A pump base has two parallel side rails, 101.6 mm high, whose flat inner faces stand 340 mm apart. At the pump end the base is still open. We need a member that ties the rails together there and keeps grout from running out when the base is filled on site.

Take the front end of the rails as datum. A drip pan lies on the rails at 101.6 mm above the plinth, and its front edge is 12.5 mm behind the datum; it would be good to support that edge. A bar below the pan begins 56.6 mm behind the datum, so stay in front of it. The front is visible and people's legs pass it.

The only steady load is wet grout about 100 mm deep. The quantity is 300 a year.

This member closes a rectangle 340 mm wide and 101.6 mm high, so a channel of the rails' height does it in one piece. It is S235, like any plain welded base, and is sawn square to 340 mm with no further machining.

The back faces outward, which leaves a smooth front and a flat wall against the grout. Grout 100 mm deep presses with only about 2 kPa, so the 4.7 mm wall is ample.

The flanges point into the base and are 40.2 mm wide. The upper one therefore reaches 27.7 mm under the pan's front edge, and both stop 16.4 mm short of the bar behind. The lower flange stands on the plinth. The ends have no holes or notches, because the rails' inner faces are flat and the member simply butts between them.

Legs pass the long edges at the front, and sharp ones would cut them: both front edges are round to 1 mm, as rolled or by grinding. The section is C4 x 5.4, because no 4 in channel is rolled with flat flanges 40 mm wide and 6 mm thick. Its flanges taper on their inner sides only, so the pan and the plinth still meet flat faces.

CAD program (build123d, mm):

```python
"""End member. Lying on its back."""

import math
from build123d import *

RAIL_GAP = 340  # between the backs of the side rails
RAIL_H = 101.6
# American standard channel C4 x 5.4: width of the flanges; thickness of the web, and of the flanges at their toes
END_W, END_WEB, END_TOE = 40.2, 4.7, 4.5
FLANGE_SLOPE = 1 / 6
ROLLED_R, ROOT_R, TOE_R = 1, 7, 3  # outer corners, which legs pass at the front; inner ones at root and toe


def outline(corners, plane=Plane.XY):
    """A closed sketch through corners (u, v) or (u, v, radius)."""
    with BuildSketch(plane) as sketch:
        Polygon(*[corner[:2] for corner in corners], align=None)
        for radius in sorted({corner[2] for corner in corners if corner[2:]}):
            rounded = [corner[:2] for corner in corners if radius in corner[2:]]
            fillet(sketch.vertices().filter_by(lambda vertex: any(math.dist(at, (vertex.X, vertex.Y)) < 0.001 for at in rounded)), radius)
    return sketch.sketch


def both_sides(corners):
    """The corners of one half, followed by their mirror image across u = 0."""
    return [*corners, *[(-u, *rest) for u, *rest in reversed(corners) if u]]


half = RAIL_H / 2
root = END_TOE + (END_W - END_WEB) * FLANGE_SLOPE  # thickness of the flanges at the web
section = [(half, 0, ROLLED_R), (half, END_W, ROLLED_R), (half - END_TOE, END_W, TOE_R), (half - root, END_WEB, ROOT_R)]
with BuildPart() as member:
    extrude(outline(both_sides(section), Plane.YZ), RAIL_GAP / 2, both=True)

result = member.part
```
